Eight posts hold a quadcopter's top plate above its deck, with the electronics between them. That makes 24,000 a year.

- The faces of the two plates are 35 mm apart. All eight posts must agree in length, because they also set the grip on a camera plate that stands between the plates, with shoulders 35.1 mm apart.
- Each plate is 1.5 mm thick and has a 3.2 mm hole on the post's axis. M3 x 6 button-head screws come through from outside.
- The top plate carries a 125 g battery and a 100 g camera. At full climb, 2.1 times gravity, that is 4.6 N in all; one post should bear it alone.
- Mass counts: aim for less than 2 g each.
- Outdoors, dry, with frequent crashes.

The load is small, so the thread sets the diameter. A 5 mm bar leaves 1 mm of wall round an M3 thread. In aluminium 6061-T6 a post weighs about 1.5 g; steel would weigh nearly three times that and break the 2 g aim.

The screw passes 1.5 mm of plate and enters 4.5 mm. The thread is 6.5 mm deep, so the screw clamps before it runs out of thread, and the drill goes to 8.5 mm to leave room for the tap. The middle stays solid.

Both ends are alike, so the post can't go in upside down, and one turning program faces, drills and taps each end. Facing sets the 35 mm length on which the camera plate's grip depends. That grip is only 0.1 mm, so the length is held to ±0.05 mm. A 0.2 mm chamfer takes the burr off the rims. The post is anodised against the weather.

The model, in OpenSCAD:

```openscad
// Post.

$fn = 96;

POST_L = 35;
POST_D = 5;
POST_THREAD = 6.5;
POST_DRILL = 8.5;

function drill_point(d) = d / 2 / tan(59);

end = [
    [0, POST_DRILL + drill_point(2.5)],
    [1.25, POST_DRILL],
    [1.25, POST_THREAD],
    [1.5, POST_THREAD],
    [1.5, 0],
    [POST_D / 2 - 0.2, 0],
    [POST_D / 2, 0.2]
];

module post() {
    rotate_extrude()
        polygon(concat(
            end,
            [for (i = [len(end) - 1 : -1 : 0]) [end[i][0], POST_L - end[i][1]]]
        ));
}

post();
```
